A nurse sets a patient's goal on a breathing exerciser by sliding this part up or down beside a clear cylinder.

Datum: the outer face of an upright rail, at the middle of its width.
- Rail: 2.4 mm thick, 8.4 mm wide, carried from behind by a web 4 mm thick. Stops at its ends, 132 mm apart, stand 6.2 mm to each side of the middle.
- Cylinder: 53.6 mm outside, its axis 38.5 mm behind the datum. The part must point out a level on its front without touching it.
- On the side of the datum away from the cylinder is a finger opening 23 mm wide, through which the part is fitted.
- Slides under 1 to 5 N from a thumb and stays where it is set.
- A snag on the pointing end must not pull it off.
- No loose pieces; 500,000 a year, cheap, bright colour.

One polypropylene clip does it, with friction as the lock. The rear jaw is 0.9 mm thick and moulded 0.27 mm into the rail's space, so it presses with an estimated 2.4 N. At a friction of 0.35 on two faces it slides at 1.7 N when pushed in line with the rail, to be tested.

If the pointer grew from that spring, a snag would open the clip. It grows from the stiff front jaw instead, backed by a shoe on the rail's outer face. Hooks of 0.8 and 0.7 mm catch behind the rail. The pointer is 1.6 mm thick, narrows from 11.8 to 2 mm, and passes the cylinder with 1.4 mm to spare.

Jaws and hooks share one outline, so the injection mould opens along the rail and needs no slides.

The clip is 12 mm high, because a push on the thumb tab also tilts it against the rail. With the same press, a clip 8 mm high would need nearly 6 N at the tab's middle, which is over the limit. At 12 mm it should run at about 3.2 N from the tab's middle and 4.6 N from its end. Pushed at the pointer's tip, some 16 mm to the side and 20 mm forward, it still cocks and locks. I accept the locking, as the tab is the obvious place to push.

CAD program (FreeCAD, mm):

```python
"""Marker. A clip round the rail, whose outer face is at x = 0. The stiff front jaw and the shoe carry the pointer; only the rear jaw springs."""

import math

import FreeCAD as App
import Part
from FreeCAD import Vector

FINE_DRAFT = 0.6
OPENING_X = 43
RAIL_T = 2.4
RAIL_DEEP = 4.2
MARKER_H, JAW_T, JAW_ROOM, JAW_REACH = 12, 0.9, 0.8, 5.8  # a lower clip cocks when the tab is pushed
JAW_PINCH, BARB, HOOK = 0.27, 0.7, 0.8  # the rear jaw is drawn as moulded, JAW_PINCH into the rail
SPINE_GAP, SHOE_T, SHOE_END, NECK_T, MARKER_PLAY = 3.2, 1.6, 3.6, 1.3, 0.2
POINTER_X, POINTER_DEEP, POINTER_TIP_H, POINTER_T = 26, 19.5, 2, 1.6
TAB_L, TAB_W, TAB_T = 5.5, 7.5, 2


def section(points, z, inset, rounds):
    """A closed outline at height z, each side moved by inset to its left; rounds gives the radii of square corners."""
    edges = []
    for i, point in enumerate(points):
        corner = Vector(*point, z)
        u = (corner - Vector(*points[i - 1], z)).normalize()
        v = (Vector(*points[(i + 1) % len(points)], z) - corner).normalize()
        turn = u.cross(v).z
        corner = corner + (v - u) * (inset / turn)
        if point in rounds:
            radius = rounds[point] - math.copysign(inset, turn)
            start, end = corner - u * radius, corner + v * radius
            middle = corner + (v - u) * (radius * (1 - math.sqrt(0.5)))
            edges.append(Part.makeLine(last, start))
            edges.append(Part.Arc(start, middle, end).toShape())
            last = end
        elif i == 0:
            first = last = corner
        else:
            edges.append(Part.makeLine(last, corner))
            last = corner
    edges.append(Part.makeLine(last, first))
    return Part.Wire(edges)


def drafted(points, rounds={}):
    """Half the marker's height, with FINE_DRAFT on every side."""
    height = MARKER_H / 2
    inset = height * math.tan(math.radians(FINE_DRAFT))
    wires = [section(points, 0, 0, rounds), section(points, height, inset, rounds)]
    return Part.makeLoft(wires, True, True)


inner, pad, shoe = RAIL_DEEP + JAW_ROOM, RAIL_DEEP - JAW_PINCH, MARKER_PLAY + SHOE_T
outer, back, hook = inner + JAW_T, SPINE_GAP + JAW_T, -RAIL_T - MARKER_PLAY
tip = Vector(POINTER_X - OPENING_X, -POINTER_DEEP, 0)
root = Vector(-JAW_REACH + POINTER_T, -inner, 0)
front_jaw = [(hook, -RAIL_DEEP), (hook, HOOK - RAIL_DEEP), (hook - 1, HOOK - RAIL_DEEP), (-JAW_REACH, 0.3 - inner), (-JAW_REACH, -outer), (back, -outer)]
rear_jaw = [(back, outer), (-JAW_REACH, outer), (-JAW_REACH, inner - 0.3), (hook - 1, pad - BARB), (hook, pad - BARB),
            (hook, pad), (hook + 1.5, pad), (hook + 2.3, inner), (SPINE_GAP, inner), (SPINE_GAP, NECK_T / 2)]
outline = [*front_jaw, *rear_jaw, (shoe, NECK_T / 2), (shoe, SHOE_END), (MARKER_PLAY, SHOE_END), (MARKER_PLAY, -RAIL_DEEP)]
rounds = {(back, -outer): JAW_T + JAW_ROOM, (back, outer): JAW_T + JAW_ROOM, (SPINE_GAP, inner): JAW_ROOM}
# The slot runs clockwise, so that its draft widens it
slot = [(shoe, -RAIL_DEEP), (shoe, -NECK_T / 2), (SPINE_GAP, -NECK_T / 2), (SPINE_GAP, -RAIL_DEEP)]
half = drafted(outline, rounds).cut(drafted(slot))
marker = half.fuse(half.mirror(Vector(0, 0, 0), Vector(0, 0, 1)))

# The pointer follows the cylinder and thins toward its tip
reach = (tip - root).Length
along = (tip - root).normalize()
across = along.cross(Vector(0, 0, 1))
profile = [(0, 0.1 - MARKER_H / 2), (reach, -POINTER_TIP_H / 2), (reach, POINTER_TIP_H / 2), (0, MARKER_H / 2 - 0.1)]
corners = [root - across * (POINTER_T / 2) + along * x + Vector(0, 0, z) for x, z in profile]
pointer = Part.Face(Part.makePolygon(corners + corners[:1])).extrude(across * POINTER_T)

# Thumb tab
tab = Part.makeBox(TAB_L + JAW_T / 2, TAB_W, TAB_T, Vector(back - JAW_T / 2, -TAB_W / 2, -TAB_T / 2))
tab_corners = [e for e in tab.Edges if e.BoundBox.XMin > back and e.BoundBox.ZLength > TAB_T / 2]
tab = tab.makeFillet(TAB_W / 3, tab_corners)

result = marker.fuse(pointer).fuse(tab).removeSplitter()
Part.show(result)
```
